- One of a stack of seven plates, at 4.4 mm pitch, that draws in, splits and cools the arc when a 400 V breaker pole opens on up to 3 kA.
- Datum: the stack's front edge and its mid-plane.
- A copper contact arm, 4 mm wide, sweeps through the whole stack on the mid-plane. Its tip reaches 12.3 mm in from the front edge.
- An electrician must be able to see the raised arm past the plates from the front of the breaker.
- Fibre cheeks, 1 mm thick, stand on both sides with inner faces 9 mm from the mid-plane. Each has two slots per plate, 3.6 mm long and 1.2 mm high, centred 5 and 15 mm from the front edge.
- Plates and cheeks must form one unit that can be handled.
- Case walls: 10.9 mm from the mid-plane. Depth available: 20.3 mm.
- 1,400,000 a year.

Steel is magnetic, so a notched plate pulls the arc into its notch. The notch must also let the arm through and leave it in view.

- **Plate:** 18 × 20 mm and 1.2 mm thick, which fits the cheeks' slots and leaves 4.4 − 1.2 = 3.2 mm of air between plates.
- **Notch:** 10.7 mm wide at the mouth, narrowing to 6.7 mm near the arm's tip and closing 15.5 mm in. The arm's corners pass with about 0.7 mm at the closest point. The arc is led past the tip into the narrow end, and 4.5 mm of solid plate remains behind it.
- **Tabs:** two on each side, 3.5 mm wide. They pass through the cheeks and are staked to 4.5 mm heads, which hold the stack together without rivets or glue. The heads end 10.6 mm from the mid-plane, inside the case walls.

At 1.4 million a year, a flat part that leaves the die in one blanking step is the obvious choice. DC01 stakes well, and zinc keeps it from rusting.

CAD program (FreeCAD, mm):

```python
"""Arc plate. The stack's mid-plane is x = 0; its front edge lies at y = 30, and y grows into the stack."""

import math
import FreeCAD as App
import Part
from FreeCAD import Vector

CHUTE_Y, CHUTE_HALF, FIBRE_T = (30, 50), 9, 1
PLATE_T = 1.2
TABS_Y, TAB_W = (35, 45), 3.5
BOTH = (1, -1)


def turned(vector, angle):
    return App.Rotation(Vector(0, 0, 1), angle).multVec(vector)


def outline(*rounds):
    """The face inside a line drawn anticlockwise round (centre, radius) circles."""
    rounds = [(Vector(*centre), r) for centre, r in rounds]
    runs = []
    for (a, ra), (b, rb) in zip(rounds, rounds[1:] + rounds[:1]):
        out = turned((b - a).normalize(), -math.degrees(math.acos((ra - rb) / (b - a).Length)))
        runs.append((a + out * ra, b + out * rb, b, rb))
    edges = []
    for (start, end, centre, r), following in zip(runs, runs[1:] + runs[:1]):
        onward = following[0]
        edges.append(Part.LineSegment(start, end).toShape())
        if (onward - end).Length > 1e-4:
            middle = centre + ((end - centre) + (onward - centre)).normalize() * r
            edges.append(Part.Arc(end, middle, onward).toShape())
    return Part.Face(Part.Wire(edges))


def oblong(xs, ys):
    return Part.makeBox(abs(xs[1] - xs[0]), abs(ys[1] - ys[0]), PLATE_T, Vector(min(xs), min(ys), 0))


def about(middle, half):
    return middle - half, middle + half


def times(sign, pair):
    return sign * pair[0], sign * pair[1]


staked = True

front, back = CHUTE_Y
out, head, high = CHUTE_HALF + FIBRE_T, TAB_W + 1, 0.6

plate = oblong(about(0, CHUTE_HALF), CHUTE_Y)
corners = [e for e in plate.Edges if abs(e.CenterOfMass.z - PLATE_T / 2) < 1e-6]
plate = plate.makeFillet(1, corners)

notch = outline(((5.5, front - 1), 0), ((1.4, 41), 2), ((0, 44.5), 1), ((-1.4, 41), 2), ((-5.5, front - 1), 0))
plate = plate.cut(notch.extrude(Vector(0, 0, PLATE_T)))

tabs = []
for y in TABS_Y:  # tabs, staked over the cheeks
    for i in BOTH:
        tabs.append(oblong(times(i, (CHUTE_HALF, out + (0 if staked else high * head / TAB_W))), about(y, TAB_W / 2)))
        if staked:
            tabs.append(oblong(times(i, (out, out + high)), about(y, head / 2)))

result = plate.multiFuse(tabs).removeSplitter()
Part.show(result)
```
